At the rear of a robot joint, a cable tube turns with the output. This part fits on its end, carries a magnetic ring for the angle sensor, and runs in a small bearing. Heights run from the tube's end, positive to the rear.

- Tube: 9.98 mm outside, 8 mm inside, with a flat 0.2 mm deep over its last 3 mm.
- Magnetic ring: 15 × 29.5 × 1 mm, underside at −5.0 mm; its height sets the sensor's gap.
- A fast disc turns below −6.4 mm, and a fast ring of 30.5 mm bore surrounds the magnetic ring.
- Circuit boards: 16 mm hole from −2.7 to −1.9 mm, fitted later; 12 mm hole from 1.7 to 2.9 mm.
- Bearing: 10 × 15 × 4 mm, from 5.2 to 9.2 mm. It slides on from behind, and a fixed wall follows at 9.7 mm.
- An 8 mm passage stays open for cables.
- 2,000 a year, at up to 30 rpm.

Height matters most, as it sets the sensor's gap. The socket therefore ends in an inner step that stops on the tube's end, and the magnetic ring rests on a 0.9 mm flange at −5.0 mm. An M2 set screw on the tube's flat only clocks the hub, so it can be tightened lightly on a thin wall. It sits at −1.3 mm, behind the first board, and goes in before that board.

The hub narrows towards the rear as its neighbours do: 14.96 mm through the ring and the first board, 11.2 mm through the second, then a 9.98 mm journal for the bearing. The 11.2 mm shoulder ends 0.3 mm short of the bearing and would keep it from sliding down onto the board.

It is turned from 7075-T6. Journal and ring seat are cut in one chucking, so the ring runs true to the bearing.

The model, in CadQuery:

```python
"""Output code hub. Heights here count from the joint's output face, positive to the rear; the tube's end, the brief's zero, lies at 66."""

import cadquery as cq
from math import dist

SEAM, LEAD = 0.15, 0.3  # edge breaks at seams, lead-ins at fits
PLAY = 0.02
BOND = 0.04
BORE_D = 8
TUBE_BEARING = (10, 15, 4)  # 6700
TUBE_D = TUBE_BEARING[0] - PLAY
TUBE_TOP = 66
TUBE_BEARING_Z = 71.2
CODE_Z = 61
OUTPUT_CODE = (15, 29.5)
OUTPUT_HUB_Z, OUTPUT_NECK_TOP, OUTPUT_HUB_TOP, SET_SCREW_Z = 60.1, 67.1, 75.4, 64.7
STOP_D, STOP_Z = 11.2, TUBE_BEARING_Z - 0.3  # the hub's shoulder under the tube bearing


def half_section(*corners):
    """A turned outline through (radius, height) or (radius, height, chamfer)."""
    points = []
    for before, corner, after in zip(corners[-1:] + corners[:-1], corners, corners[1:] + corners[:1]):
        here = corner[:2]
        for other in (before[:2], after[:2]) if len(corner) > 2 else ():
            share = corner[2] / dist(here, other)
            points.append(tuple(p + (q - p) * share for p, q in zip(here, other)))
        if len(corner) == 2:
            points.append(here)
    return cq.Workplane("XZ").polyline(points).close()


def output_hub_section():
    """Stops on the end of the cable tube, which sets the sensor's gap, and runs on as the tube bearing's journal."""
    bore, neck, journal = (TUBE_D + PLAY) / 2, (OUTPUT_CODE[0] - BOND) / 2, TUBE_D / 2
    return half_section(
        (bore, OUTPUT_HUB_Z, LEAD), (OUTPUT_CODE[1] / 2, OUTPUT_HUB_Z, SEAM), (OUTPUT_CODE[1] / 2, CODE_Z), (neck, CODE_Z), (neck, OUTPUT_NECK_TOP, LEAD),
        (STOP_D / 2, OUTPUT_NECK_TOP), (STOP_D / 2, STOP_Z), (journal, STOP_Z), (journal, OUTPUT_HUB_TOP, LEAD), (BORE_D / 2, OUTPUT_HUB_TOP, LEAD), (BORE_D / 2, TUBE_TOP, SEAM), (bore, TUBE_TOP))


set_screw_hole = cq.Workplane("YZ", origin=(OUTPUT_CODE[0] / 2, 0, SET_SCREW_Z)).circle(2 / 2).extrude(-4)

result = output_hub_section().revolve(360, (0, 0), (0, 1)).cut(set_screw_hole)
```
